Inside a rotating air chuck, two pistons each pull one pair of jaws. The outer piston pulls through this piece, and the inner one through a 12 mm threaded rod that runs down the middle of it and moves separately by up to 48 mm.

Requirements:
- Rear end: the piston's rod is 30 mm across and has an M20 x 1.5 socket 33 mm deep.
- Front end: a crosshead 36 mm long with an M20 x 1.5 thread, and a 10 mm lock nut behind it. The crosshead's rear face stands 210 mm from the piston's end, and must be adjustable by 4 mm either way.
- Between its two ends it runs through a spindle bore of 40 mm and turns with the spindle.
- Pull: 6.9 kN at 6 bar, 9.2 kN at 8 bar, reversing at each clamping.
- The piston joint is tightened on the bench; the front end is set later through the open chuck.
- 60 a year.

The rod inside fixes the bore and the threads fix most of the outside. Precision tube of C45 is turned to 22 mm with a 14 mm bore, which leaves the 12 mm rod 1 mm all round. The piece is 270 mm long.

The rear thread is 30 mm long and ends at a shoulder, so it can be pulled up hard against the piston. The front thread section is 48 mm long: 30 mm sits in the crosshead, 10 mm takes the lock nut, and the rest allows the 4 mm of setting.

Both threads end in a relief 3.15 mm wide and 17.7 mm across. That is the weakest section: π/4 x (17.7² − 14²) = 92 mm², so 9.2 kN gives 100 MPa, which is moderate for C45 under repeated load. Two flats, 19 mm across, lie 22 mm ahead of the rear shoulder, where a spanner can reach them on the bench.

The model, in CadQuery:

```python
"""Draw tube."""

import cadquery as cq

DRAW_TUBE = (22, 14, 20, 1.5)
DRAW_TUBE_L = 270
DRAW_THREADS = (48, 30)
DRAW_FLATS, DRAW_FLATS_AT = 19, (200, 218)
RELIEF, RELIEF_DEPTH = 3.15, 2.3  # of a thread of 1.5 pitch, DIN 76

DRAW_SHOULDERS = (DRAW_THREADS[0], DRAW_TUBE_L - DRAW_THREADS[1])


def draw_tube_profile():
    """The corners (diameter, z) of the tube, with its thread reliefs."""
    d, bore, thread, _ = DRAW_TUBE
    near, far = DRAW_SHOULDERS
    relief = thread - RELIEF_DEPTH
    return [
        (thread - 2, 0),
        (thread, 1),
        (thread, near - RELIEF),
        (relief, near - RELIEF),
        (relief, near),
        (d, near),
        (d, far),
        (relief, far),
        (relief, far + RELIEF),
        (thread, far + RELIEF),
        (thread, DRAW_TUBE_L - 1),
        (thread - 2, DRAW_TUBE_L),
        (bore, DRAW_TUBE_L),
        (bore, 0),
    ]


def make_draw_tube():
    tube = (
        cq.Workplane("XZ")
        .polyline([(d / 2, z) for d, z in draw_tube_profile()])
        .close()
        .revolve(360, (0, 0, 0), (0, 1, 0))
    )
    d = DRAW_TUBE[0]
    z0, z1 = DRAW_FLATS_AT
    y = (DRAW_FLATS / 2 + d) / 2
    flats = (
        cq.Workplane("XY", origin=(0, 0, z0))
        .pushPoints([(0, -y), (0, y)])
        .rect(2 * d, d - DRAW_FLATS / 2)
        .extrude(z1 - z0)
    )
    return tube.cut(flats)


result = make_draw_tube()
```
